Each of the four shafts that enter our woks from behind needs a bearing that comes out with the shaft for washing. That makes 1,600 a year.

The shaft is 11.96 mm and turns at up to 60 rpm; a jam puts up to 124 N on it. It carries an O-ring 5 mm behind the bearing's front end. The steel boss round it has an 18 mm bore, with an O-ring of its own 7 mm behind that end. The boss's rear face, 48 mm across, lies 10 mm behind the same end and has two M4 threads at 19.5 mm to either side, for knurled screws. The stirrer's frame passes 0.5 mm in front. Everything reaches 250 °C, touches food and gets no grease.

Food contact, 250 °C and no grease point to PTFE, turned from rod. Bevels and the O-ring's groove leave 8.4 mm of bearing length, so the jam load gives 124 / (12 × 8.4) = 1.2 MPa, and the surface speed is only 0.04 m/s.

Heat decides the fits. The steel boss stops the bush from growing outward, so its bore closes, by an estimated 0.2 mm. I bore it 12.35 mm: of 0.39 mm clearance cold, the bore takes 0.2 and the steel shaft's own growth 0.05, so about 0.14 remains hot. The outside is 17.9 mm, so it draws out by hand when cold.

A 3 mm flange, 48 mm across, covers the boss's face. Its screw holes are 5.5 mm for M4, so the flange can grow past the screws. The bore widens at both ends, which leads the shaft's O-ring in. PTFE creeps under load, so I treat the bush as a wearing part.

CAD program (build123d, mm):

```python
"""Rear bush. z = 0 is the flange's face that lies on the boss; z points to the bearing's front end, at z = 10."""

from math import cos, radians, sin
from build123d import *

CLEAR = {3: 3.4, 4: 4.5, 5: 5.5, 6: 6.6, 8: 9}  # clearance holes by thread
BUSH_D = 18
BUSH_L = 10
BUSH_RIM = 3
BUSH_BORE = 12.35  # closes by 0.2 at 250 C
BOSS_D = 48
BUSH_PCD = 39
X, Y, Z = Vector(1, 0, 0), Vector(0, 1, 0), Vector(0, 0, 1)


def at(point, way, x=None):
    """A place whose z points that way."""
    return Plane(point, x_dir=x or (Y if abs(Vector(way).X) > 0.9 else X), z_dir=way).location


def ring(d, count, start=0):
    return [(d / 2 * cos(radians(start + 360 * k / count)), d / 2 * sin(radians(start + 360 * k / count))) for k in range(count)]


def holes(d, way, points, length=5):
    with Locations(*[at(p, way) for p in points]):
        Cylinder(d / 2, length, mode=Mode.SUBTRACT)


def turned(*profile, mode=Mode.ADD):
    """Revolves (diameter, z) corners about z."""
    with BuildSketch(Plane.XZ) as section:
        Polygon(*[(d / 2, z) for d, z in profile], align=None)
    revolve(section.sketch, Axis.Z, mode=mode)


def bush_profiles(d, length, rim_d, rim):
    """Outside and bore, from the nose to the flange."""
    return ([(d - 1, length), (d, length - 1), (d, 0), (rim_d, 0), (rim_d, -rim)],
            [(BUSH_BORE + 1.3, length), (BUSH_BORE, length - 1.2), (BUSH_BORE, 0.8 - rim), (BUSH_BORE + 0.9, -rim)])


REAR_BUSH = bush_profiles(BUSH_D - 0.1, BUSH_L, BOSS_D, BUSH_RIM)
BUSH_SCREWS = ring(BUSH_PCD, 2, 90)

with BuildPart() as bush:
    turned(*REAR_BUSH[0], *REAR_BUSH[1][::-1])
    holes(CLEAR[5], Z, [(*p, 0) for p in BUSH_SCREWS], 3 * BUSH_RIM)  # with room to grow

result = bush.part
```
